This wall closes the front of an orchard sprayer's air slot and holds what surrounds the fan. Sideways/upward from the fan's axis, in mm, it meets: two posts, M10 at ±125/−220, −50 and +50; the motor, M10 on a 140 circle at 45°, hung through this wall on two steel bars 40 x 10 between the posts, a 38 cable hole on the axis, and cooling air from the front; six welded 16 rods at ±282/182, ±280/−200, ±62/342, which carry the shroud, the rear shell and its guard, 13 kg with the middle 150 behind the wall; a front shell, M6 at ±306/−150, ±306/140, ±160/352; an air deflector, M6 on a 464 circle at 0° and 90°; nozzle pipes, M8 at ±184/−191 and ±232/128, with 14 tails in 20 hoses at ±45/−267; a camera, M5 at ±30/364; and thin leads at 0/364, 0/285 and ±60/285. The shell is 656 wide up to 204, slants in to ±168/392 and has its crown at 410, with a ramp 152 wide cut down to 392. Under the slot the wall covers the rear shell's foot, which narrows from 656 wide at −260 to 608 at −400 and 500 at −482. Air presses with 300 Pa, in chemical spray. 200 a year.

Nearly everything here is a hole in the right place, so one flat laser-cut sheet does the work: all the positions come from one cut, with no jig and no bend.

The air's load is small, 300 Pa on about half a square metre, or 150 N, and the posts hold the sheet at six points. The motor's weight goes through its bars to the posts. The rods hang on the sheet with 13 kg, 150 mm behind it, or 19 N·m. Spread over the whole width, 640 by 3 or 960 mm³, that is 20 MPa, but it enters at six rods. A sixth of it, 3.2 N·m, tilts each rod, of radius 8, and bends the sheet round its weld with 3 · 3200 / (π · 8 · 3²), or 42 MPa. That is 127 in a jolt of 3 g, against a yield of 235. S235 of 3 mm is stiff enough for that and thick enough to weld the rods to.

- The edge stays 8 mm inside the shell's outline, so a hand or a trunk that slides along the shell does not catch the steel edge. The crown is notched where the shell's ramp dips; there the edge lies only 3 to 4 mm inside.
- Rod holes are 16.3 mm, close enough to place the rods for welding. Screw holes have ordinary clearance: 11 mm for M10, 9 for M8, 6.6 for M6.
- Two 70 mm holes, 135 mm above and below the axis, let cooling air reach the motor.
- The pipes' tails pass through 28 mm holes.

The cut edges are brushed before powder coating.

The model, in build123d:

```python
"""Fan plate. The front wall of the slot, which carries rods, pipes and front shell; the motor is bolted through it.

x is the vehicle's left, y the height above the ground and z forward; the fan's axis is at x = 0, y = 880.
Points marked y, z and those in on_pipe are in the vehicle's own axes: x forward, y left, z up."""

import math
from build123d import *

RIGHT, LEFT = -1, 1
SIDES = (RIGHT, LEFT)
CLEAR = {3: 3.4, 4: 4.5, 5: 5.5, 6: 6.6, 8: 9, 10: 11, 12: 13.5}  # ISO 273 medium
BODY_HALF = 328
FAN_Z = 880
ARCH_SHOULDER_Z, ARCH_CORNER, ARCH_TOP = 1084, (168, 1272), 1290
ARCH_SKIRT = [(BODY_HALF, 620), (304, 480), (250, 398)]  # y, z
FAN_PLATE_T = 3
NOTCH_HALF = (100, 76)
NOTCH_Z = 1272
ARCH_BOLTS = [(side * y, z) for y, z in ((306, 730), (306, 1020), (160, 1232)) for side in SIDES]
SENSOR_Z = 1244
STRUT_D = 16
STRUTS = [(side * y, z) for y, z in ((282, 1062), (280, 680), (62, 1222)) for side in SIDES]
GROMMET_HOLE = 12
POST_Y = 125
FAN_BOLT_Z = (660, 830, 930)
POWER_GLAND = 34
FAN_PLATE_INSET = 8
FAN_BOLT_CIRCLE = 140
DEFLECTOR_SCREW_R = 232
PIPE_R = 265
PIPE_X = -735
PIPE_SPAN = (-68, 70)
PIPE_LEG = 45
FOOT_ANGLES, TAIL_HOLE = (-46, 29), 28
FAN_LEADS = {"motor": (0, FAN_Z, POWER_GLAND + 4), "sensor": (0, SENSOR_Z, 14), "sensor return": (0, 1165, GROMMET_HOLE),
             "right stop": (-60, 1165, GROMMET_HOLE), "left stop": (60, 1165, GROMMET_HOLE)}  # y, z, hole
SENSOR_SCREW_Y = (-30, 30)


def both(half, across=0):
    """A closed outline from one half, mirrored in its first coordinate or, with across=1, in its second."""
    return half + [(a, -b) if across else (-a, b) for a, b in half[::-1]]


def outline(points, inset=0, corner=0):
    """A polygon, moved in by inset, with round corners."""
    area = sum(a[0] * b[1] - a[1] * b[0] for a, b in zip(points, points[1:] + points[:1]))
    with BuildSketch() as flat:
        Polygon(*(points if area > 0 else points[::-1]), align=None)
        if inset:
            offset(amount=-inset, kind=Kind.INTERSECTION, mode=Mode.REPLACE)
        if corner:
            fillet(flat.vertices(), corner)
    return flat.sketch


def arch_outline(inset=0, corner=0, skirt=ARCH_SKIRT):
    """The arch seen from the front: straight sides, slanted shoulders and a crowned top."""
    half = [*skirt[::-1], (BODY_HALF, ARCH_SHOULDER_Z), ARCH_CORNER]
    with BuildSketch() as flat:
        with BuildLine():
            Polyline(*[(-y, z) for y, z in half[::-1]], *half)
            ThreePointArc(ARCH_CORNER, (0, ARCH_TOP), (-ARCH_CORNER[0], ARCH_CORNER[1]))
        make_face()
        fillet(flat.vertices().filter_by(lambda v: abs(v.Y - ARCH_CORNER[1]) < 1), 70)
        if inset:
            offset(amount=-inset, kind=Kind.INTERSECTION, mode=Mode.REPLACE)
        if corner:
            fillet(flat.vertices().filter_by(lambda v: v.Y < ARCH_SHOULDER_Z + 1), corner)
    return flat.sketch


def round_holes(holes):
    """Round holes as a sketch: {diameter: places}."""
    with BuildSketch() as flat:
        for d, places in holes.items():
            with Locations(*places):
                Circle(d / 2)
    return flat.sketch


def ring_of(count, diameter, start=0, about=(0, 0)):
    return [(about[0] + diameter / 2 * math.cos(a), about[1] + diameter / 2 * math.sin(a)) for a in (math.radians(start + 360 * k / count) for k in range(count))]


def on_pipe(angle, side, along=0):
    """A place on a nozzle pipe, `along` its tangent: z points outward, y forward."""
    a = math.radians(angle)
    out, tangent = Vector(0, side * math.cos(a), math.sin(a)), Vector(0, -side * math.sin(a), math.cos(a))
    return Plane(origin=Vector(PIPE_X, 0, FAN_Z) + out * PIPE_R + tangent * along, x_dir=tangent * side, z_dir=out)


def seen_from_front(plane):
    return plane.origin.Y, plane.origin.Z


TAIL_OUT = PIPE_LEG + 13  # the middle of the elbow on a pipe's lower end
FAN_BOLTS = [(side * POST_Y, z) for side in SIDES for z in FAN_BOLT_Z]
MOTOR_BOLTS = ring_of(4, FAN_BOLT_CIRCLE, 45, (0, FAN_Z))
DEFLECTOR_SCREWS = ring_of(4, 2 * DEFLECTOR_SCREW_R, 0, (0, FAN_Z))
SENSOR_SCREWS = [(y, SENSOR_Z) for y in SENSOR_SCREW_Y]

with BuildPart() as part:
    with BuildSketch():
        add(arch_outline(FAN_PLATE_INSET, 10))
        add(outline(both([(NOTCH_HALF[1], NOTCH_Z - FAN_PLATE_INSET / 2), (NOTCH_HALF[0] + FAN_PLATE_INSET / 2, ARCH_TOP)])), mode=Mode.SUBTRACT)
        add(round_holes({STRUT_D + 0.3: STRUTS, CLEAR[10]: FAN_BOLTS + MOTOR_BOLTS, CLEAR[6]: ARCH_BOLTS + DEFLECTOR_SCREWS, CLEAR[5]: SENSOR_SCREWS,
                         CLEAR[8]: [seen_from_front(on_pipe(a, side)) for a in FOOT_ANGLES for side in SIDES],
                         TAIL_HOLE: [seen_from_front(on_pipe(PIPE_SPAN[0], side, -TAIL_OUT)) for side in SIDES],
                         70: [(0, FAN_Z + 135), (0, FAN_Z - 135)]}), mode=Mode.SUBTRACT)  # cooling air for the motor
        for y, z, d in FAN_LEADS.values():
            add(round_holes({d: [(y, z)]}), mode=Mode.SUBTRACT)
    extrude(amount=FAN_PLATE_T)

result = part.part
```
